A small pump propeller of glass-filled polypropylene is clamped on a motor shaft by an M3 nut. The shaft offers it hardly any shoulder, and this part has to make one.

- Shaft: 3.175 mm round, stainless, with two flats 2.2 mm apart that run from its end to a square step. The part lies against that step.
- On its other side is the propeller's hub, 10.7 mm across, with a flat face.
- The nut is tightened to 0.15 N m, which clamps with about 250 N. Long-term pressure on the plastic should stay under 8 MPa.
- It turns at 3,800 rpm in chlorinated pool water.
- It slides on by hand.
- Needed: 40,000 a year.

Behind the flats the step offers only two slivers of metal, about 1.4 mm² together. The nut's 250 N make 178 MPa there. Plastic would creep away under that; 316 stainless, which yields at about 205 MPa, carries it and stands the chlorine.

So the part is a flat washer with the shaft's own section as its hole: round, with two flats 2.26 mm apart, 0.03 mm clear on each side. A plain round hole would slip over the step and carry nothing.

An outside diameter of 9 mm stays within the hub's face and spreads the load over 57 mm², or 4.4 MPa. It is 1 mm thick.

A flat shape in this number is blanked and pierced in one stroke, which also keeps hole and rim concentric at 3,800 rpm. Tumbling takes off the burr, which would otherwise keep the washer from lying flat on the step.

CAD program (build123d, mm):

```python
"""Thrust washer. It lies against the ends of the shaft's flats, as the propeller's shoulder. The nut's 0.15 N m (250 N) make 178 MPa there, and 4.4 on the hub"""

from build123d import *

SHAFT_D = 3.175
SHAFT_FLATS = 2.2
THRUST_D, THRUST_T, SHAFT_PLAY = 9, 1, 0.03


def shaft_section():
    """The hole for the motor's shaft where that has its two flats."""
    with BuildSketch() as sketch:
        Circle(SHAFT_D / 2 + SHAFT_PLAY)
        Rectangle(SHAFT_FLATS + 2 * SHAFT_PLAY, 2 * SHAFT_D, mode=Mode.INTERSECT)
    return sketch.sketch.face()


with BuildPart() as washer:
    with BuildSketch():
        Circle(THRUST_D / 2)
        add(shaft_section(), mode=Mode.SUBTRACT)
    extrude(amount=THRUST_T)

result = washer.part
```
